Four M3 screws pinch the front arms of a quadcopter in their clamps, and their 5.7 mm heads would otherwise turn directly on the underside of a 2 mm phenolic hub plate; this part protects the plate there. From the hub's centre, with x aft, the screws stand at (-20, ±7) and (-31, ±18), the plate's front edge is at x = -37 and ends at y = ±20, where the outline slants back at 45° with a 4 mm corner radius, and a 7 mm lamp is bonded to the plate at (-19, -20). A hard landing can pull up to 350 N on one head, the screws are slackened whenever an arm is changed, they reach 4.5 mm into their threads and must keep 4 mm, and the yearly need is 50.

One sheet under all four heads can't turn with a screw or get lost when an arm is changed, as loose washers would. The screws' spare length sets its thickness at 0.5 mm. Bare on the laminate, a head presses on a ring from 3.2 to 5.7 mm across, which is 17.5 mm², so 350 N gives 20 MPa. Through 0.5 mm of metal the ring widens to about 6.7 mm, and the pressure falls to 13 MPa.

The outline is a hexagon that runs from x = -35, 2 mm behind the plate's front edge, back to x = -9, where it is narrowest. One slanting side passes the lamp with about 0.4 mm to spare. With a front edge flush with the plate's, at x = -37, the two front corners would stand about 0.7 mm out past the plate's own corners, as a thin edge that can catch a hand or a cloth. At x = -35 they lie about 0.7 mm inside the plate, and 1 mm of metal is still left ahead of the front heads. It is laser-cut from 5052, with 2 mm corners and 3.2 mm holes, then tumbled to take off the burr that would mark the laminate, and anodised.

CAD program (CadQuery, mm):

```python
"""Hub gusset."""

import cadquery as cq

M3_CLEAR = 3.2
M3_WASHER_T = 0.5
FRONT_REACH, REAR_REACH = 289, 321
ARMS = [(225, FRONT_REACH), (315, REAR_REACH), (45, REAR_REACH), (135, FRONT_REACH)]  # heading and reach
CLAMP_PITCH = 18
INNER_CLAMP, OUTER_CLAMP = 19, {FRONT_REACH: 35, REAR_REACH: 50}
GUSSET_OUTLINE, GUSSET_T = [(-35, 22), (-27, 23), (-9, 3)], M3_WASHER_T  # its front corners lie within the plate's


def both_sides(points):
    """Points on the right side, and their mirror images on the left, in order round an outline."""
    return [*[(x, -y) for x, y in points], *reversed(points)]


CLAMP_AT = [
    cq.Location((0, 0, 0), (0, 0, 1), heading) * cq.Location((r, 0, 0))
    for heading, reach in ARMS
    for r in (INNER_CLAMP, OUTER_CLAMP[reach])
]
HUB_SCREWS = [
    (clamp * cq.Location((0, side * CLAMP_PITCH / 2, 0))).toTuple()[0][:2] for clamp in CLAMP_AT for side in (-1, 1)
]


def gusset_screws():
    """The four front clamp screws that lie nearest the centre line."""
    return [(x, y) for x, y in HUB_SCREWS if x < -abs(y)]


gusset = (
    cq.Workplane("XY")
    .polyline(both_sides(GUSSET_OUTLINE))
    .close()
    .extrude(GUSSET_T)
    .edges("|Z")
    .fillet(2)
    .faces(">Z")
    .workplane(origin=(0, 0, 0))
    .pushPoints(gusset_screws())
    .hole(M3_CLEAR)
)

result = gusset
```
